We need a double gear that passes the drive from one axis to the next inside a toy-size gear case. It spins freely on a fixed steel pin of 2 mm, greased.

All heights are along the pin from the case joint, positive toward the wheel. Both mating gears are acetal, module 0.5, 20°, on an axis 11.5 mm from the pin:
- the driver: 18 teeth, shift +0.4, from −5.1 to −1.4 mm;
- the driven gear: 32 teeth, shift −0.2, from −7.5 to −5.2 mm, 16.8 mm over its tips.

At the lower end the case wall is at −7.85 mm. A 4 mm spigot round the pin rises from it to −6.8 mm and is the end stop. At the upper end a ten-tooth pinion, 6.4 mm over its tips, turns on the same pin from −2.9 mm at another speed.

With the car stalled, the driven gear takes 10 N at its teeth. Quantity: 60,000 a year.

Each mesh needs 46 teeth in all for 11.5 mm centres. That gives 28 teeth against the driver and 14 against the driven gear, with profile shifts of −0.4 and +0.2 to balance theirs.

Both neighbours are acetal, so this one is moulded in nylon. The two sets of teeth are one piece and need no joint to carry the torque.

The small end is 2.7 mm long. The driven gear uses 2.3 mm of it, and the other 0.4 mm keeps that gear's rim off the large wheel, which it overlaps. At stall the small teeth see 10/(2.3 × 0.5 × 0.3) = 29 MPa.

A recess of 4.3 mm, 0.8 mm deep, takes the spigot and leaves 0.1 mm of end play. The bore is 2.1 mm, with small chamfers. On the upper face the gate's well lies 4.5 mm from the axis, outside the track of the pinion that turns there.

CAD program (build123d, mm):

```python
"""Third gear."""

from math import acos, cos, hypot, pi, radians, sin, tan
from build123d import *

LEAD_IN = 0.4
ON_BASE = (Align.CENTER, Align.CENTER, Align.MIN)
SPIGOT_D = 4
SPIGOT_H = 0.8
MODULE, PRESSURE_ANGLE, BACKLASH, ROOT_FILLET = 0.5, 20, 0.08, 0.12
FULL_TOOTH = (1, 1.25)
THIRD_WHEEL = (28, -0.4)
THIRD_PINION = (14, 0.2)
END_PLAY = 0.1
GEAR_PLAY = 0.15
THRUST_Z = -7.6
THIRD_Z = (THRUST_Z + END_PLAY, -4.8, -3)
PIN_GEAR_BORE = 2.1
GATE_WELL = (2, 0.5)  # sinks a gate's stub below the face
THIRD_GATE_R = 4.5


def polar(radius, angle):
    return radius * cos(angle), radius * sin(angle)


def level(z):
    return Plane.XY.offset(z)


def half_tooth(gear, radius):
    """Half the angle that an involute tooth takes at a radius."""
    teeth, shift = gear
    pressure = radians(PRESSURE_ANGLE)
    roll = acos(min(MODULE * teeth / 2 * cos(pressure) / radius, 1))
    return (pi / 2 + 2 * shift * tan(pressure) - BACKLASH / MODULE / 2) / teeth + tan(pressure) - pressure - tan(roll) + roll


def gear_outline(gear, z, gap_on_x=False, depth=FULL_TOOTH):
    teeth, shift = gear
    pitch_r = MODULE * teeth / 2
    tip, root = pitch_r + MODULE * (depth[0] + shift), pitch_r - MODULE * (depth[1] - shift)
    foot = max(root, pitch_r * cos(radians(PRESSURE_ANGLE)))
    with BuildSketch() as tooth:
        with BuildLine():
            flank = ThreePointArc(*[polar(r, half_tooth(gear, r)) for r in (foot, (foot + tip) / 2, tip)])
            Line(polar(root - MODULE / 2, half_tooth(gear, foot)), flank @ 0)
            mirror(about=Plane.XZ)
            for r, half in ((tip, half_tooth(gear, tip)), (root - MODULE / 2, half_tooth(gear, foot))):
                Line(polar(r, half), polar(r, -half))
        make_face()
    with BuildSketch(level(z)) as outline:
        Circle(root)
        with PolarLocations(0, teeth, start_angle=gap_on_x * 180 / teeth):
            add(tooth.sketch)
        fillet(outline.vertices().filter_by(lambda v: hypot(v.X, v.Y) < root + 0.01 and abs(v.Y) > 0.01), ROOT_FILLET)
    return outline.sketch


def gate_well(radius, z):
    with BuildPart() as well:
        with BuildSketch(level(z)), Locations((radius, 0)):
            Circle(GATE_WELL[0] / 2)
        extrude(amount=-GATE_WELL[1], taper=10)
    return well.part


def compound_gear(pinion, wheel, faces, bore, gate_r):
    with BuildPart() as gear:
        extrude(gear_outline(pinion, faces[0], gap_on_x=True), faces[1] - faces[0])
        extrude(gear_outline(wheel, faces[1]), faces[2] - faces[1])
        Hole(bore / 2)
        add(gate_well(gate_r, faces[2]), mode=Mode.SUBTRACT)
    return gear.part


def bore_mouths(gear, bore):
    return gear.edges().filter_by(GeomType.CIRCLE).filter_by(lambda e: e.is_closed and abs(2 * e.radius - bore) < 0.01)


with BuildPart() as gear:
    add(compound_gear(THIRD_PINION, THIRD_WHEEL, THIRD_Z, PIN_GEAR_BORE, THIRD_GATE_R))
    with Locations((0, 0, THIRD_Z[0])):
        Cylinder((SPIGOT_D + 2 * GEAR_PLAY) / 2, SPIGOT_H, align=ON_BASE, mode=Mode.SUBTRACT)
    chamfer(bore_mouths(gear, PIN_GEAR_BORE), LEAD_IN / 2)

result = gear.part
```
